This plate carries the right end of a travelling bridge on its guide blocks. Twelve a year.

In mm: x from the runway's centre line toward the bay, y along it; seen from above, the bay is left and y points up.

- Three blocks under it at x 90, y -430, -270 and 430: each four M12 from above, 100 x 80.
- The bridge's end plate, 1,100 long, joins it at x 201.5.
- Drive on top, axis (-18.2, 210): four M12, 120 x 176; two 12 mm dowels, 176 apart in y. Screw heads hang below it within 121 diameter.
- Its adjusting lug, 18 wide, at x -125: two M8.
- Oiling pinion, 70 diameter, at (-18.2, 60): two M8, 126 apart.
- Switch, 60 x 40, through the plate at (0, -160): two M6, 76 apart in y.
- Oil block at (115, -165): two M6, 44 apart in y.
- Stop plates on both ends: two M10, x 0 and 130.
- Load: 37 kN, up to 19 kN on one block.

The blocks need a flat seat and the load comes in 111.5 mm beside them, so this is a thick plate: 40 mm S355, plasma-cut and ground on both faces to 39 mm. If only a 160 mm strip carried the 19 kN of one block, it would see 52 MPa. The thickness also gives the M10 holes in the end faces a sound wall.

It is 1,100 mm long, as the end plate, and 350 mm wide, which ends 14 mm outside the adjusting lug.

A 130 mm window clears the drive's screw heads and lets its pinion through. An 80 mm one does so for the oiling pinion, and a rectangular one for the switch. Three 11 mm holes pass oil lines to the blocks.

The underside is ground after welding, as heat would spoil it. The drive's dowel holes come last, through its plate. Four M12 and two M6 holes in the outer half stay unused on this side.

CAD program (CadQuery, mm):

```python
"""Right saddle. It is drawn with x toward the bay and then mirrored, so in the result x points away from the bay: the brief's x 90 lies at -90."""

import math
import cadquery as cq

SPAN = 11000
DOWEL_GRIP = 0.02  # a hole that keeps a dowel is reamed so much under size
BLOCK_BOLTS = (100, 80)
OIL_HOLE = 11
X_RAIL_OFF, X_PITCH_LINE = 90, -50  # from the runway's middle: the rail stands by the inner web
X_BLOCKS = (-430, -270, 430)  # two under the front, where carriage and ram hang
GIRDER_L = 10480
END_T = 24.5
CHEEK_W = 1100
PACKER_T = 9.5
CARRIER_T = 39  # saddles and carriage plate: 40 plate, ground on both faces
SADDLE_W = 350
X_MOTOR_Y = 210
X_SWITCH, X_DISTRIBUTOR, X_OIL_WAY, X_STOP_OFF = (0, -160), (115, -165), 170, 65  # from over the runway's middle
TOW_BOLTS = [(-5618, y) for y in (-520, -390, -260, -130)]
BRIDGE_PUMP = (-35, -455)
STRIKER_BOLTS = 130
SWITCH = (60, 40, 52.5)
SWITCH_BOLTS = [(0, -38), (0, 38)]
TEETH = 20
HELIX = math.acos(0.3 * math.pi)  # module 3 has a pitch of 10 along the rack
DRAW_LUG = (18, 56, 22)
DRAW_BOLTS = [(0, -19), (0, 19)]
DRAW_GAP = 8
FELT_BOLTS = [(-63, 0), (63, 0)]
TRAVEL = dict(module=3, plate=(180, 220), bolts=(120, 176), dowels=[(0, -88), (0, 88)], window=130,
              felt=150, felt_window=80)
PUMP_BOLTS = [(-67, 0), (67, 0)]
DISTRIBUTOR_BOLTS = [(0, -22), (0, 22)]
OUTLET_PITCH = 16
SIDES = (-1, 1)
SADDLE_X = GIRDER_L / 2 + 2 * END_T + PACKER_T


def row(count, pitch, middle=0):
    return [middle + (k - (count - 1) / 2) * pitch for k in range(count)]


def corners(a, b, x=0, y=0):
    return [(u, v) for u in row(2, a, x) for v in row(2, b, y)]


def shifted(points, x, y):
    return [(u + x, v + y) for u, v in points]


X_BLOCK_BOLTS = [p for y in X_BLOCKS for p in corners(*BLOCK_BOLTS, X_RAIL_OFF, y)]
X_OIL_HOLES = [(X_OIL_WAY, y) for y in row(3, OUTLET_PITCH, X_DISTRIBUTOR[1])]


def pitch_radius(size):
    return size["module"] / math.cos(HELIX) * TEETH / 2


def draw_lug_x(size):
    return size["plate"][0] / 2 + DRAW_GAP + DRAW_LUG[0] / 2


X_PINION = (X_PITCH_LINE + pitch_radius(TRAVEL), X_MOTOR_Y)
X_SEAT = cq.Location((*X_PINION, 0), (0, 1, 0), 180)


def turned(points, place):
    return [(place * cq.Location((x, y, 0))).toTuple()[0][:2] for x, y in points]


def drive_seat(body, size, place):
    """What a carrier has for a drive and its oiler; the x of place points to the rack, and its y away from the oiler."""
    small = shifted(FELT_BOLTS, 0, -size["felt"]) + shifted(DRAW_BOLTS, draw_lug_x(size), 0)
    return (
        body
        .pushPoints(turned([(0, 0)], place)).hole(size["window"])
        .pushPoints(turned(corners(*size["bolts"]), place)).hole(12)
        .pushPoints(turned(size["dowels"], place)).hole(12 - DOWEL_GRIP)
        .pushPoints(turned([(0, -size["felt"])], place)).hole(size["felt_window"])
        .pushPoints(turned(small, place)).hole(8)
    )


def switch_seat(body, x, y):
    window = (
        cq.Workplane("XY")
        .center(x, y)
        .rect(SWITCH[0] + 10, SWITCH[1] + 10)
        .extrude(CARRIER_T)
        .edges("|Z").fillet(10)
    )
    return body.cut(window).pushPoints(shifted(SWITCH_BOLTS, x, y)).hole(6)


def striker_seat(body, x, y, side):
    bores = (
        cq.Workplane(cq.Plane((x, y, CARRIER_T / 2), (1, 0, 0), (0, side, 0)))
        .pushPoints([(u, 0) for u in row(2, STRIKER_BOLTS)])
        .circle(10 / 2)
        .extrude(-24)
    )
    return body.cut(bores)


def make_saddle():
    """Its origin lies over the runway's middle; z = 0 lies on the guide blocks."""
    body = (
        cq.Workplane("XY")
        .center(SPAN / 2 - SADDLE_X - SADDLE_W / 2, 0)
        .box(SADDLE_W, CHEEK_W, CARRIER_T, centered=(True, True, False))
        .faces(">Z").workplane(origin=(0, 0, 0))
    )
    body = drive_seat(body, TRAVEL, X_SEAT)
    body = switch_seat(body, *X_SWITCH)
    for s in SIDES:
        body = striker_seat(body, X_STOP_OFF, s * CHEEK_W / 2, s)
    oiler_bolts = shifted([q[::-1] for q in PUMP_BOLTS], *BRIDGE_PUMP) + shifted(DISTRIBUTOR_BOLTS, *X_DISTRIBUTOR)
    return (
        body
        .pushPoints(X_BLOCK_BOLTS).hole(13.5)
        .pushPoints(shifted(TOW_BOLTS, SPAN / 2, 0)).hole(12)
        .pushPoints(X_OIL_HOLES).hole(OIL_HOLE)
        .pushPoints(oiler_bolts).hole(6)
    )


result = make_saddle().mirror("YZ")
```
